- The job: hold the two live ends of a vacuum capacitor apart and form part of its vacuum wall.
- A thin copper rim, 54 mm inside and 56 mm outside, is joined to each end face, on the common axis. Both joints are vacuum tight.
- The rims may stand 28 to 36 mm apart; the housings are made to suit.
- An electrode 50 mm across stands inside and needs at least 0.5 mm of room all round.
- 3 kV peak in service, 6 kV in test. Allow at most 0.2 kV/mm along the outside, which is in cabinet air and gets wiped clean.
- Atmospheric pressure presses the ends together with about 280 N.
- Baked at 450 °C.
- The well around it is 66 mm across.
- Quantity: 2,000 a year.

Vacuum, a 450 °C bake and 6 kV rule out plastics. Alumina takes all three, and its ends can be metallised so that the copper rims braze to them.

A plain ring is the easiest shape to press and fire, and the fired ends can be ground flat for the joints. At 0.2 kV/mm, 6 kV needs 30 mm of length; I make it 32 mm, which gives 0.19.

The bore is 52 mm, 1 mm clear of the electrode all round. The outside is 59.7 mm, so the wall is 3.85 mm. The end load of 280 N over 675 mm² is only 0.4 MPa; the width is there for the joint. With 0.3 mm chamfers the flat runs from 52.6 to 59.1 mm, so filler can wet both sides of the rim. The outside is a plain cylinder, so it is easy to wipe clean.

CAD program (OpenSCAD, mm):

```openscad
// Insulator.

$fn = 192;

EDGE = 0.3;  // broken edges and lead-ins
CERAMIC_D = 59.7;
CERAMIC_H = 32;
CERAMIC_BORE = 52;

stock = 0;

// A ring on the z axis from z0 to z1, with all four edges chamfered by c.
module ring(d, bore, z0, z1, c) {
    ri = bore / 2;
    ro = d / 2;
    rotate_extrude()
        polygon([
            [ri + c, z0], [ro - c, z0],
            [ro, z0 + c], [ro, z1 - c],
            [ro - c, z1], [ri + c, z1],
            [ri, z1 - c], [ri, z0 + c]
        ]);
}

module insulator() {
    ring(CERAMIC_D, CERAMIC_BORE, -stock, CERAMIC_H + stock, EDGE + stock);
}

insulator();
```
